One of two identical upright cheeks that hold a small camera at the nose of a quadcopter. 10,000 a year.

Datum: y forward from the frame centre, height h above the floor plate, in mm.

- Floor plate: 3 thick, with round-ended slots 8.0 × 2.6 at y = 69.7 and 93.7.
- Deck above: 3 thick, underside held at h = 35.0 by standoffs. It has one slot of the same size at y = 84.2, and its front edge is at y = 93.5.
- Camera: one M2 screw into each side, near y = 96. The pilot picks a height between h = 12 and 22 and sets the tilt by hand.
- The cheek must not rattle in flight, and must come out once the deck is off.
- Outdoors, with constant vibration.

The slots in floor and deck can do all the holding, so this part needs no screws of its own. It is routed from 2.5 mm 7075-T6 sheet, which leaves 0.1 mm of play in a 2.6 mm slot.

Two tabs below fix its place and direction, and one above steadies the top. Each is 6 mm long with 0.4 mm lead-in chamfers. Reliefs of 2 mm diameter at the tab roots let the edges seat flat; a 1.5 mm cutter can enter them.

The body is 35.05 mm high, 0.05 mm more than the standoffs allow, so the deck springs onto it to stop rattle. The standoffs' length tolerance may use up that pinch, so this is to be tested.

Three slots, 2.2 mm wide and 5 mm apart in height, take the M2 screw. Each is 6 mm long and slanted at 28°, so the camera can also shift along it. Friction under the screw holds the tilt, which needs a vibration test.

A lug rises 0.6 mm ahead of the deck's edge.

The model, in FreeCAD:

```python
"""Camera plate. A cheek of the camera bay, drawn flat: its x is the frame's y, its y the height over the bottom plate."""

import math

import FreeCAD as App
import Part
from FreeCAD import Vector

PLATE_T = 3  # bottom and top plates
CAMERA_T = 2.5
LONG_STANDOFF_L = 35
TIP_R = 0.4
TAB_L = 6
TAB_LEAD = 0.4
TAB_RELIEF_D = 2
LOWER_TABS_Y = (69.7, 93.7)
UPPER_TAB_Y = 84.2
CAMERA_PINCH = 0.05  # taller than the standoffs, so that the nose screws spring the top plate onto it
CAMERA_H = LONG_STANDOFF_L + CAMERA_PINCH
CAMERA_HEEL_Y = LOWER_TABS_Y[0] - TAB_L / 2
CAMERA_BACK_Y = 78.5
CHIN_Y, DECK_FRONT_Y = 100.7, 93.5  # front edges of the bottom and top plates
LUG_GAP = 0.6  # the lug stands clear ahead of the top plate
LUG_Y, LUG_H = DECK_FRONT_Y + LUG_GAP, CAMERA_H + PLATE_T
CAMERA_NOSE = (108.5, 15.5)  # (y, height over the bottom plate)
CAMERA_THROAT = (90.7, 12.3)
LUG_L, CAMERA_HEEL_H, CAMERA_BACK_H = 2.7, 10.3, 32.5
CAMERA_PROFILE = [(CAMERA_HEEL_Y, 0, 0), (CHIN_Y, 0, TIP_R), (*CAMERA_NOSE, 1.5), (LUG_Y + LUG_L, LUG_H, TIP_R), (LUG_Y, LUG_H, TIP_R),
                  (LUG_Y, CAMERA_H, 0), (CAMERA_BACK_Y, CAMERA_H, TIP_R), (CAMERA_BACK_Y, CAMERA_BACK_H, 2), (*CAMERA_THROAT, 2),
                  (CAMERA_HEEL_Y, CAMERA_HEEL_H, 4)]
CAMERA_SLOT_AT = (96.2, 17.3)  # the middle one of three, for the camera's M2 side screws
CAMERA_SLOT_STEP = (-2, 5)
CAMERA_SLOT_L, CAMERA_SLOT_W, CAMERA_SLOT_ANGLE = 6, 2.2, 28


def prism(edges):
    """A closed outline, extruded to the thickness of the plate."""
    return Part.Face(Part.Wire(edges)).extrude(Vector(0, 0, CAMERA_T))


def rounded(corners):
    """The edges of a polygon with a radius of its own at each corner."""
    points = [Vector(x, y, 0) for x, y, _ in corners]
    bends = []
    for i, (_, _, radius) in enumerate(corners):
        corner = points[i]
        if not radius:
            bends.append((corner,))
            continue
        back = (points[i - 1] - corner).normalize()
        ahead = (points[(i + 1) % len(points)] - corner).normalize()
        half = back.getAngle(ahead) / 2
        setback = radius / math.tan(half)
        middle = corner + (back + ahead).normalize() * (radius / math.sin(half) - radius)
        bends.append((corner + back * setback, middle, corner + ahead * setback))
    edges = []
    for i, bend in enumerate(bends):
        edges.append(Part.LineSegment(bends[i - 1][-1], bend[0]).toShape())
        if len(bend) == 3:
            edges.append(Part.Arc(*bend).toShape())
    return edges


def tab(y, root, way):
    """A tab with a lead at its tip."""
    tip = root + way * PLATE_T
    shoulder = tip - way * TAB_LEAD
    low, high = y - TAB_L / 2, y + TAB_L / 2
    points = [(low, root), (low, shoulder), (low + TAB_LEAD, tip), (high - TAB_LEAD, tip), (high, shoulder), (high, root), (low, root)]
    return prism(Part.makePolygon([Vector(px, py, 0) for px, py in points]).Edges)


def relief(y, root, way):
    """A half-round relief, sunk into the plate beside a tab."""
    r = TAB_RELIEF_D / 2
    start, end = Vector(y - r, root, 0), Vector(y + r, root, 0)
    return prism([Part.Arc(start, Vector(y, root - way * r, 0), end).toShape(), Part.LineSegment(end, start).toShape()])


def slot(x, y):
    """A slot for a side screw, about its centre."""
    r = CAMERA_SLOT_W / 2
    h = CAMERA_SLOT_L / 2 - r
    shape = prism([
        Part.LineSegment(Vector(-h, -r, 0), Vector(h, -r, 0)).toShape(),
        Part.Arc(Vector(h, -r, 0), Vector(h + r, 0, 0), Vector(h, r, 0)).toShape(),
        Part.LineSegment(Vector(h, r, 0), Vector(-h, r, 0)).toShape(),
        Part.Arc(Vector(-h, r, 0), Vector(-h - r, 0, 0), Vector(-h, -r, 0)).toShape(),
    ])
    shape.Placement = App.Placement(Vector(x, y, 0), App.Rotation(Vector(0, 0, 1), CAMERA_SLOT_ANGLE))
    return shape


outline = prism(rounded(CAMERA_PROFILE))
tabs = [(y, 0, -1) for y in LOWER_TABS_Y] + [(UPPER_TAB_Y, CAMERA_H, 1)]
reliefs = [(y + end * (TAB_L + TAB_RELIEF_D) / 2, root, way) for y, root, way in tabs for end in (1, -1)]
reliefs.append((LUG_Y - TAB_RELIEF_D / 2, CAMERA_H, 1))
slots = [(CAMERA_SLOT_AT[0] + CAMERA_SLOT_STEP[0] * k, CAMERA_SLOT_AT[1] + CAMERA_SLOT_STEP[1] * k) for k in (-1, 0, 1)]

plate = outline.cut([relief(*spot) for spot in reliefs if spot[0] > CAMERA_HEEL_Y])
plate = plate.cut([slot(*spot) for spot in slots])
plate = plate.multiFuse([tab(*spot) for spot in tabs]).removeSplitter()

result = plate
Part.show(result)
```
